The wing of an uncrewed aircraft is screwed down on two thin-walled booms, and each boom needs two fittings for it, 208 mm apart. That makes four per aircraft, 80 a year.

Datum: the boom's axis. The boom is a drawn tube, 50.8 mm across with a 0.8 mm wall, and the fitting has to slide on from its end. The wing's underside lies 41 mm above the axis. Two M5 screws come down from the wing, 11 mm either side of the centre plane, each in a metal sleeve 9.5 mm across that presses on the fitting. A 5 mm pin on the centre line sets the fitting's station and roll on the boom, and stands out above as the wing's pilot.

At full lift the two fittings of a boom pass about 110 N up to the wing; let either one bear it all. The wing comes off for transport, so the threads are used often.

The boom's wall is too thin to hold screws, so the fitting is a ring bonded round it, with a tower up to the wing. It is milled from 6061-T6, which also holds the threads.

The ring is bored to 51.0 mm, with a 0.3 mm lead-in, and is 54.6 mm across. At 15 mm long it has about 2,400 mm² of bond, so 110 N is under 0.1 MPa.

The tower is 34 mm wide, which gives both 9.5 mm sleeves a full metal seat. The M5 threads are 12 mm deep for frequent use, and their drilled holes stop about 3 mm short of the ring's bore. Fillets of 7 mm join tower and ring.

A 5.1 mm hole on the centre line takes the pin. The profile is the same along the whole length, so it can be milled from two sides.

CAD program (OpenSCAD, mm):

```openscad
// Wing saddle.

$fn = 192;

ON_TUBE = 0.2;
BOOM_D = 50.8;
BOOM_Z = 358;
SADDLE_HOLE_Y = 11;
PAD_Z = 399;
SADDLE_BORE = BOOM_D + ON_TUBE;
SADDLE_THREAD = 12;
LEAD_IN = 0.3;
SADDLE_RING = 54.6;
SADDLE_WIDTH = 34;
SADDLE_T = 15;
SADDLE_FILLET = 7;
PIN_D = 5;
PIN_PLAY = 0.1;
SIDES = [1, -1];
eps = 0.01;

module post(d, z0, z1) {
    translate([0, 0, z0])
        cylinder(d = d, h = z1 - z0);
}

// A ring round the boom with a tower, which reaches so far up from the axis.
module saddle_outline(reach) {
    offset(r = -SADDLE_FILLET)
        offset(delta = SADDLE_FILLET) {
            circle(d = SADDLE_RING);
            translate([-SADDLE_WIDTH / 2, 0])
                square([SADDLE_WIDTH, reach]);
        }
}

// The bore for the boom, with a lead-in at both ends.
module saddle_bore() {
    r = SADDLE_BORE / 2;
    h = SADDLE_T / 2;
    rotate_extrude()
        polygon([
            [0, -h - eps],
            [r + LEAD_IN + eps, -h - eps],
            [r, -h + LEAD_IN],
            [r, h - LEAD_IN],
            [r + LEAD_IN + eps, h + eps],
            [0, h + eps]
        ]);
}

module saddle() {
    top = PAD_Z - BOOM_Z;
    difference() {
        rotate([90, 0, 90])
            linear_extrude(height = SADDLE_T, center = true)
                saddle_outline(top);
        rotate([90, 0, 90])
            saddle_bore();
        for (s = SIDES)
            translate([0, s * SADDLE_HOLE_Y, 0]) {
                post(5, top - SADDLE_THREAD, top + eps);  // M5
                post(4.2, top - SADDLE_THREAD - 2, top + eps);
            }
        post(PIN_D + PIN_PLAY, 0, BOOM_D);
    }
}

saddle();
```
